A 168 g quadcopter hovers on four rotors of two blades each, and this is the blade for the rotors that turn clockwise seen from above. It swings freely on a 2.5 mm post, 6.6 mm from the rotor's axis, between hub plates 2.6 mm apart, and the next rotor's axis is 127 mm away. A pair must lift 0.41 N at about 7,600 rpm and 0.71 N at 10,000 rpm from a motor that gives 4 mN m continuously and 6 mN m in bursts, and the blade will strike walls, furniture and fingers. Production is 400,000 a year.

Low hover power wants the largest circle that fits. The tip lies 51.7 mm from the pivot, so the propeller is 117 mm across and leaves 10 mm to its neighbour.

Injection-moulded PA6 bends on impact where a stiffer plastic would snap, and it runs well on a plain post. The eye is 2.4 mm thick, with 0.2 mm of play between the plates, and its 2.7 mm bore lets the blade swing out by itself. At 10,000 rpm the 0.75 g blade pulls with about 24 N, which puts 24 / ((6.4 − 2.7) × 2.4) = 2.7 MPa on the eye.

The chord is widest, 15.7 mm, at 17 mm from the pivot, and the pitch falls from 19° there to 9° near the tip, because the outer part moves faster. The thickness falls from 1.4 to about 1 mm, which keeps the pull down. The edges are 0.55 mm thick, so they fill in the mould and are blunt to fingers that fold the blade. They don't make a running rotor safe: at 10,000 rpm the tip moves at 61 m/s and can cut skin, so the toy and its instructions must warn to keep hands and faces away until the rotors stand still.

The part in CadQuery (millimetres):

```python
"""Propeller blade B. Turns clockwise."""

import math
import cadquery as cq

PIVOT_BORE = 2.7
EYE_D, EYE_T, LOOP_X, LOOP_D, LOOP_RIM, LOOP_DEPTH = 6.4, 2.4, 6.5, 4.8, 0.9, 0.9
BLADE_EDGE, CAMBER, TWIST_Y, TIP_R = 0.55, 0.035, 2, 2
BLADE = [  # x from the pivot, leading edge, trailing edge, pitch angle, thickness
    (2, 2.2, -2.2, 2, 1.4), (7, 5.3, -6.4, 12, 1.4), (12, 6.2, -8.5, 18, 1.35), (17, 6.2, -8.6, 19, 1.3),
    (22, 6.0, -8.0, 17, 1.25), (27, 5.7, -7.4, 15, 1.2), (32, 5.4, -6.8, 13.5, 1.15), (37, 5.1, -6.2, 12, 1.1),
    (42, 4.8, -5.6, 11, 1.05), (47, 4.5, -5.0, 10, 1.0), (52, 4.2, -4.4, 9, 0.95)]


def tan(angle):
    return math.tan(math.radians(angle))


def polar(radius, angle, about=(0, 0)):
    return about[0] + radius * math.cos(math.radians(angle)), about[1] + radius * math.sin(math.radians(angle))


def camber_point(row, share, lift=0):
    """A point of a blade's section, from the leading edge (share 0) to the trailing edge (1), lift above the camber line."""
    x, lead, trail, angle, _ = row
    y = lead + (trail - lead) * share
    return cq.Vector(x, y, (y - TWIST_Y) * tan(angle) + 4 * CAMBER * (lead - trail) * share * (1 - share) + lift)


def aerofoil(row):
    shares = [0, 0.12, 0.3, 0.5, 0.75, 1]
    half = lambda s: (BLADE_EDGE + (row[4] - BLADE_EDGE) * math.sin(math.pi * s ** 0.65)) / 2
    back, face = ([camber_point(row, s, way * half(s)) for s in shares] for way in (1, -1))
    return cq.Wire.assembleEdges([
        cq.Edge.makeSpline(back, parameters=shares),
        cq.Edge.makeLine(back[-1], face[-1]),
        cq.Edge.makeSpline(face, parameters=shares),
        cq.Edge.makeLine(face[0], back[0]),
    ])


def teardrop(inset, z=0):
    slope = math.degrees(math.asin((EYE_D - LOOP_D) / 2 / LOOP_X))
    eye, nose = EYE_D / 2 - inset, LOOP_D / 2 - inset
    a, b = polar(eye, 90 - slope), polar(nose, 90 - slope, (LOOP_X, 0))
    return (
        cq.Workplane("XY", origin=(0, 0, z))
        .moveTo(*a)
        .threePointArc((-eye, 0), (a[0], -a[1]))
        .lineTo(b[0], -b[1])
        .threePointArc((LOOP_X + nose, 0), b)
        .close()
    )


def make_propeller_blade_a():
    """Turns anticlockwise, seen from above."""
    tip, lead, trail = BLADE[-1][:3]
    hollow = (
        teardrop(LOOP_RIM, EYE_T / 2 - LOOP_DEPTH).extrude(2)
        .cut(cq.Workplane("XY").circle(EYE_D / 2).extrude(4))
    )
    outline = (
        cq.Workplane("XY", origin=(0, 0, -6))
        .polyline([(0, -12), (tip - 5, -12), (tip - 5, trail - 0.8), (tip - 0.3, trail + 0.5),
                   (tip - 0.3, lead - 0.5), (tip - 5, lead + 0.6), (tip - 5, 12), (0, 12)])
        .close()
        .extrude(12)
        .edges("|Z").edges(">X").fillet(TIP_R)
    )
    return (
        cq.Workplane(obj=cq.Solid.makeLoft([aerofoil(row) for row in BLADE]))
        .intersect(outline)
        .union(teardrop(0).extrude(EYE_T / 2, both=True))
        .cut(hollow)
        .cut(cq.Workplane("XY").circle(PIVOT_BORE / 2).extrude(EYE_T, both=True))
    )


result = make_propeller_blade_a().mirror("XZ")
```
